Two of these, back to back, make a carriage that rolls along a 50 mm square beam over wet sand. Millimetres: x and z from the beam's axis, y from the joint.

- Joint: four M6 rods at x ±34.5, z ±34.5.
- Rollers: 626 bearings (6 × 19 × 6) on 6 × 60 pins; play must be adjustable.
- Servo, across the joint: body 40.4 × 20, shaft along x at y 0, z −35, ears on x 70, screws 49.5 × 10 apart. Its blade brings 15 N, any direction, at x 89, z −90.
- Belt's end: a clamp with two M3 screws at y 70 and 94, z 70.5; up to 62 N. The belt, 6 wide, runs at z 62.7, x −6.4. Its return run passes at x 6.4.
- Home switch: its roller meets the side at x −42.5, z 26, and must be lifted gently.
- Sand at z −75; keep 15 clear.
- Two a year.

The blade's 15 N and the belt act some 150 mm apart in height, so they tip the carriage with 15 × 0.15 = 2.3 N m. Rollers 95.5 mm from the joint stand 191 mm apart in the finished carriage, and the couple on them is 12 N.

- **Process:** ASA, printed standing on the roller end, so that the hollows open upward.
- **Sleeve:** 85 mm square, bored 52 mm, with 2.5 mm walls between four corner posts for the rods. Half of a 10 mm drain lies at the joint.
- **Rollers:** eight, two on each pin. Each pin slips in up to a step, and a tie rod then crosses its mouth and shuts it in. Two pins lie in slots, where a set screw takes out the play.
- **Tower:** 7 mm thick, so the return belt passes beside it. The screws sit above the belt.
- **Cradles:** half a servo window on each side in a 12 mm post, down to z −55, 20 mm above the sand.
- **Switch:** a ramp 9 mm long lifts its roller.

CAD program (FreeCAD, mm):

```python
"""Carriage half. Used twice, back to back. Eight rollers at its end, a belt tower on top, half a servo cradle on each side."""

import math
import FreeCAD as App
import Part
from FreeCAD import Vector

B626 = (6, 10.2, 19, 6)
SERVO_L = 40.4
SERVO_W = 20
SERVO_AXIS = 10.1
SERVO_MID = SERVO_AXIS - SERVO_L / 2
SERVO_HOLES = [(SERVO_MID + x * 49.5 / 2, y * 5) for x in (-1, 1) for y in (-1, 1)]
SWITCH_T = 6.4
CLEAR = {2: 2.4, 3: 3.4, 4: 4.5, 5: 5.5, 6: 6.6}
INSERT_D = {3: 4, 4: 5}
PILOT = {2.2: 1.8, 2.9: 2.3}  # for screws that cut their own thread
LEAD_IN, PUSH_FIT = 0.6, 0.2
BEAM_S = 50
BEAM_Z = 75
HALF_L = 105
SLEEVE_S = 85
SLEEVE_BORE = BEAM_S + 2
SLEEVE_WALL, ROLLER_BLOCK_L, SLEEVE_DRAIN_D = 2.5, 24, 10
ROLLER_R = (BEAM_S + B626[2]) / 2
ROLLER_Y, ROLLER_X, ROLLER_PLAY = HALF_L - B626[2] / 2, 18, 0.4
ROLLER_PIN_D = B626[0] - 0.02
ROLLER_PIN_HOLE = B626[0] + PUSH_FIT
ROLLER_PIN_STOP, KNOCK_OUT_D = 29, 2.5  # the step that a pin stops on, and the hole that it is pushed out through
ROLLER_HUB_D, ROLLER_HUB_L, ROLLER_LAND, ROLLER_SETTING = 9, 0.6, 8, 0.5
X, Y, Z = Vector(1, 0, 0), Vector(0, 1, 0), Vector(0, 0, 1)
PIN_SEATS = [App.Placement(Vector(), App.Rotation(Y, turn)) * App.Placement(Vector(0, ROLLER_Y, ROLLER_R), App.Rotation())
             for turn in (0, 90, 180, 270)]
PIN_MOUTHS = [-1, 1, 1, -1]  # the end that each goes in at: level pins at the side, upright ones from below
PIN_SETTINGS = [0, 0, ROLLER_SETTING, ROLLER_SETTING]
SET_SEATS = PIN_SEATS[2:]
RAMP_L, RAMP_DEPTH, RAMP_W = 9, 3.5, 8  # for the home switch
TIES = [(x * ROLLER_R, z * ROLLER_R) for x in (-1, 1) for z in (-1, 1)]
TOWER_T, TOWER_TOP, TOWER_FOOT_Y, TOWER_TOP_Y, TOWER_FLARE = 7, 75, 12, 45, 6
CRADLE_X, CRADLE_POST, CRADLE_FOOT = 70, 12, -55
CRADLE_HAUNCH = 6.5  # shortens the bridge between the ribs
CRADLE_PLAN = [(SLEEVE_S / 2, 66), (57, 50), (CRADLE_X, 28)]
UPPER_RIB_TOP, LOWER_RIB_TOP, SERVO_Z, SERVO_PLAY = 13, -27, -35, 0.3
SERVO_NOTCH_R = 3.8
CLAMP_Y = 82
CLAMP_SCREW_PITCH = 24
CLAMP_SCREW_Z = 70.5
CLAMP_HOLES = [(side * CLAMP_SCREW_PITCH / 2, CLAMP_SCREW_Z) for side in (-1, 1)]
HOLDER_Z = 104


def mirrored(points):
    """A closed outline from its right half."""
    return [*points, *[(-u, v) for u, v in reversed(points)]]


def prism(points, along):
    """A flat outline, closed and extruded."""
    return Part.Face(Part.makePolygon([*points, points[0]])).extrude(along)


def roller_pocket(setting):
    """Its round floor, between two flat lands, holds a 626 bearing in line with the pin; the hubs touch the inner ring only."""
    _, _, outside, width = B626
    hub = width / 2 + ROLLER_PLAY
    half_w = hub + ROLLER_HUB_L
    height = outside + 2 * (ROLLER_PLAY + setting)
    pocket = Part.makeBox(2 * half_w, 2 * outside, height, Vector(-half_w, -outside / 2 - ROLLER_PLAY, -height / 2))
    pocket = pocket.makeFillet(outside / 2, [e for e in pocket.Edges if e.BoundBox.XLength > 1])
    lands = Part.makeBox(2 * half_w, outside, outside + 2, Vector(-half_w, -ROLLER_LAND, -outside / 2 - 1))
    pocket = pocket.fuse(lands).removeSplitter()
    for side in (X, -X):
        pocket = pocket.cut(Part.makeCone(ROLLER_HUB_D / 2, ROLLER_HUB_D / 2 + ROLLER_HUB_L, ROLLER_HUB_L, side * hub, side))
    return pocket


outer, room = SLEEVE_S / 2, SLEEVE_S - 2 * SLEEVE_WALL
window_foot, window_top = SERVO_Z - SERVO_AXIS - SERVO_PLAY, SERVO_Z - SERVO_AXIS + SERVO_L + SERVO_PLAY
window, post_x = SERVO_W / 2 + SERVO_PLAY, CRADLE_X - CRADLE_POST
post_y = window + 8

ribs = []
for foot, top in ((window_top, UPPER_RIB_TOP), (-outer, LOWER_RIB_TOP)):
    plan = [(outer, 0), (CRADLE_X, 0), *CRADLE_PLAN[::-1]]
    ribs.append(prism([Vector(x, y, foot) for x, y in plan], Z * (top - foot)))
post = [(0, CRADLE_FOOT), (window + 2, CRADLE_FOOT), (window + 2 - outer - CRADLE_FOOT, -outer), (post_y + CRADLE_HAUNCH, LOWER_RIB_TOP),
        (post_y, LOWER_RIB_TOP + CRADLE_HAUNCH), (post_y, window_top - CRADLE_HAUNCH), (post_y + CRADLE_HAUNCH, window_top), (0, window_top)]
cradle = prism([Vector(post_x, y, z) for y, z in post], X * CRADLE_POST).fuse(ribs).removeSplitter()
# window for a standard servo, the way of its lead, and a notch that lets its grommet pass
corner = Vector(outer, 0, window_foot)
cradle = cradle.cut(Part.makeBox(CRADLE_X, window, window_top - window_foot, corner))
cradle = cradle.cut(Part.makeBox(post_x - outer, window, SLEEVE_S, corner))
cradle = cradle.cut(Part.makeCylinder(SERVO_NOTCH_R, CRADLE_POST, Vector(post_x, 0, window_foot), X))
for x, y in SERVO_HOLES:
    if y > 0:
        cradle = cradle.cut(Part.makeCylinder(PILOT[2.9] / 2, CRADLE_POST, Vector(post_x, y, SERVO_Z - x), X))

section = mirrored([(TOWER_T / 2 + TOWER_FLARE, outer), (TOWER_T / 2, outer + TOWER_FLARE), (TOWER_T / 2, TOWER_TOP)])
tower = prism([Vector(x, 0, z) for x, z in section], Y * HALF_L)
side_view = [(TOWER_FOOT_Y, outer), (HALF_L, outer), (HALF_L, TOWER_TOP), (TOWER_TOP_Y, TOWER_TOP)]
tower = tower.common(prism([Vector(-outer, y, z) for y, z in side_view], X * SLEEVE_S))
for y, z in CLAMP_HOLES:
    tower = tower.cut(Part.makeCylinder(CLEAR[3] / 2, TOWER_T, Vector(-TOWER_T / 2, CLAMP_Y + y, z), X))

pockets, eaves = {setting: roller_pocket(setting) for setting in (0, ROLLER_SETTING)}, ROLLER_PIN_HOLE / math.sqrt(8)

half = Part.makeBox(SLEEVE_S, HALF_L, SLEEVE_S, Vector(-outer, 0, -outer))
half = half.makeFillet(2, [e for e in half.Edges if e.BoundBox.YLength > 1])
half = half.cut(Part.makeBox(SLEEVE_BORE, HALF_L, SLEEVE_BORE, Vector(-SLEEVE_BORE / 2, 0, -SLEEVE_BORE / 2)))
for x, z in TIES:
    half = half.cut(Part.makeCylinder(CLEAR[6] / 2, HALF_L, Vector(x, 0, z), Y))
# hollow between the four corner posts, with a drain for water and sand in its floor
for w, h in ((room, SLEEVE_BORE + 5), (SLEEVE_BORE + 5, room)):
    half = half.cut(Part.makeBox(w, HALF_L - ROLLER_BLOCK_L, h, Vector(-w / 2, 0, -h / 2)))
half = half.cut(Part.makeCylinder(SLEEVE_DRAIN_D / 2, SLEEVE_WALL, Vector(0, 0, -outer)))
# two rollers on each pin, which slips in up to a step and is shut in by a tie rod; the beam presses a fixed pin to the outer side of its hole
r = ROLLER_PIN_HOLE / 2
for seat, mouth, setting in zip(PIN_SEATS, PIN_MOUTHS, PIN_SETTINGS):
    knock_out = Part.makeCylinder(KNOCK_OUT_D / 2, SLEEVE_S, Vector(-outer, 0, 0), X)

    face_x, throat_x = mouth * outer, mouth * (outer - 2 * LEAD_IN - setting)
    lead_in = Part.Face(Part.makePolygon([
        Vector(throat_x, 0, 0),
        Vector(throat_x, -(r - LEAD_IN), 0),
        Vector(face_x, -(r + setting + LEAD_IN), 0),
        Vector(face_x, 0, 0),
        Vector(throat_x, 0, 0),
    ])).revolve(Vector(), X, 360)

    stop_x = -mouth * ROLLER_PIN_STOP
    mid = 0 if setting else (ROLLER_PIN_D - ROLLER_PIN_HOLE) / 2
    low, high = mid - setting, mid + setting
    # the hole's roof runs to a point, so that it prints
    start, end = Vector(stop_x, -eaves, low - eaves), Vector(stop_x, -eaves, high + eaves)
    roof = Part.makePolygon([start, Vector(stop_x, -(2 * eaves + setting), mid), end])
    if setting:
        floor_high, floor_low = Vector(stop_x, r, high), Vector(stop_x, r, low)
        curves = [
            Part.Arc(end, Vector(stop_x, 0, high + r), floor_high),
            Part.LineSegment(floor_high, floor_low),
            Part.Arc(floor_low, Vector(stop_x, 0, low - r), start),
        ]
    else:
        curves = [Part.Arc(end, Vector(stop_x, r, mid), start)]
    outline = Part.Wire(roof.Edges + [curve.toShape() for curve in curves])
    pin_hole = Part.Face(outline).extrude(X * (mouth * (ROLLER_PIN_STOP + outer)))

    rollers = [pockets[setting].translated(X * x) for x in (-ROLLER_X, ROLLER_X)]
    for tool in (*rollers, knock_out, lead_in, pin_hole):
        half = half.cut(tool.transformed(seat.toMatrix()))
# two pins lie in slots, and a set screw on the middle of each takes out the play
for seat in SET_SEATS:
    half = half.cut(Part.makeCylinder(INSERT_D[3] / 2, outer - ROLLER_R).transformed(seat.toMatrix()))
# a ramp lifts the home switch's roller onto the sleeve's side
ramp_z = HOLDER_Z - SWITCH_T / 2 - BEAM_Z - RAMP_W / 2
ramp = [(-outer, HALF_L - RAMP_L), (RAMP_DEPTH - outer, HALF_L), (-outer, HALF_L)]
half = half.cut(prism([Vector(x, y, ramp_z) for x, y in ramp], Z * RAMP_W))
half = half.fuse([tower, cradle, cradle.mirror(Vector(), X)]).removeSplitter()

result = half
Part.show(result)
```
